A bearing retainer with an M70 x 1.5 outside thread must not creep once its preload is set. The thread stands out of a collar, 76 mm across, and runs 10 mm beyond the collar's end face. This part locks it there, and fitters undo it with a hand tool whenever they adjust the gearbox. It also has to cover a 99 mm round recess full of screw heads; the recess's mouth lies 0.5 mm behind the collar's face, and its centre is 0.5 mm off the thread's axis. The place is dusty and damp and the drive pulsates once a second. Each gearbox takes two, so 1,200 are made a year.

A jam nut does both jobs. Tightened against the collar it loads the retainer's thread, and no locking compound is needed, so it comes off again cleanly.

It is 10 mm thick, using all of the free thread, which gives between six and seven turns. At 100 mm across it just covers the recess: with the centres 0.5 mm apart, the overlap runs from nothing on one side to 1 mm on the other. It keeps dirt and fingers off the screws but is no seal. The 0.5 mm gap to the housing makes sure that it bears on the collar alone.

Six radial holes in the rim, 6 mm in diameter and 6 deep, take a pin hook spanner. They lie 60° apart, so the spanner finds a new hole after a sixth of a turn.

C45 bar is turned with thread and bearing face in one chucking, which keeps them square. Paint protects it.

The part in build123d (millimetres):

```python
"""Lock ring. It jams the retainer against the collar and covers the recess with the screw heads."""

from collections import namedtuple
from build123d import *

BREAK = 0.5
RETAINER_D = 70
RING_D = 100
RING_T, HOOK_D, HOOK_HOLES = 10, 6, 6  # the lock ring's rim takes a pin hook spanner
PIN_DEPTH = 6
LOCK_RING = [(RETAINER_D, 0, BREAK), (RING_D, 0, BREAK), (RING_D, RING_T, BREAK), (RETAINER_D, RING_T, BREAK)]
Radial = namedtuple("Radial", "circle z count d depth")
HOOK_PLACES = Radial(RING_D, RING_T / 2, HOOK_HOLES, HOOK_D, PIN_DEPTH)


def half_section(rows):
    """The half section of a turned piece, with its chamfers and fillets."""
    with BuildSketch(Plane.XZ) as sketch:
        Polygon(*[(row[0] / 2, row[1]) for row in rows], align=None)
        for d, z, size in (row for row in rows if len(row) == 3):
            corner = sketch.vertices().sort_by_distance((d / 2, z, 0))[0]
            chamfer(corner, size) if size > 0 else fillet(corner, -size)
    return sketch.sketch


def drill_round(holes):
    with PolarLocations(holes.circle / 2, holes.count), Locations(Pos(0, 0, holes.z) * Rot(0, 90, 0)):
        Hole(holes.d / 2, holes.depth)


with BuildPart() as ring:
    revolve(half_section(LOCK_RING), Axis.Z)
    drill_round(HOOK_PLACES)

result = ring.part
```
